- Keeps live parts of a power supply from the inside of its earthed steel cover.
- Datum: the case's front left bottom corner; x right, y back, z up, mm.
- Cover: inside of the top at z 37.5, inside of the right wall at x 85.4, bend radius 1 between them.
- Live parts, up to 400 V, stand close below the top from y 46 to 156 and reach z 35.8. Circuit cards stand along the right wall at x 81.5.
- Screw ears of the base lie under the top as far as x 10.5.
- The base's right lip ends at z 6.5, outer face x 85.3; the cover slides along it when it is fitted.
- Folded spring ends hang 0.14 below the top near y 149.
- A fan stands through the top from y 160.6.
- Flame-retardant; one a module, 500,000 a year.

Nothing here carries load, so an adhesive film is enough: flame-retardant polycarbonate, 0.25 thick, cut with a steel-rule die and folded hot once.

One piece covers both faces. Along the top it runs from x 11.5, 1 mm clear of the screw ears, to the right wall, and then down that wall to z 7.0. That is 0.5 above the lip, so the lip cannot peel it when the cover slides.

It reaches from y 42 to 160, past the tall live parts at both ends and just short of the fan. The top leg lies 0.25 below the steel, which leaves room for the folded spring ends, and it also closes their slots from below. The fold's outside radius is 1, as in the cover's bend.

CAD program (OpenSCAD, mm):

```openscad
// Cover liner. Lines the right wall and the top as far as the fan, and passes under the folded spring ends and their slots.

$fn = 96;

W = 86.4;
H = 38.5;
T = 1.0;  // sheet
R = 1.0;  // inside bend radius
ROOF = H - T;
LIP_H = 6.5;
LINER_T = 0.25;
LINER_END = 160;
COVER_LINER_AT = [11.5, 42];

// outer faces of the liner, and the radius inside its bend
left = COVER_LINER_AT[0];
front = COVER_LINER_AT[1];
right = W - T;
top = ROOF - LINER_T;
inner = R - LINER_T;

// points of an arc about c, from angle a to angle b
function arc(c, r, a, b, n = $fn / 4) =
    [for (i = [0:n]) let (t = a + (b - a) * i / n) c + r * [cos(t), sin(t)]];

module liner() {
    bend = [right - R, top - R];
    translate([0, LINER_END, 0])
        rotate([90, 0, 0])
            linear_extrude(LINER_END - front)
                polygon(concat(
                    [[left, top]],
                    arc(bend, R, 90, 0),
                    [[right, LIP_H + 0.5], [right - LINER_T, LIP_H + 0.5]],
                    arc(bend, inner, 0, 90),
                    [[left, top - LINER_T]]
                ));
}

liner();
```
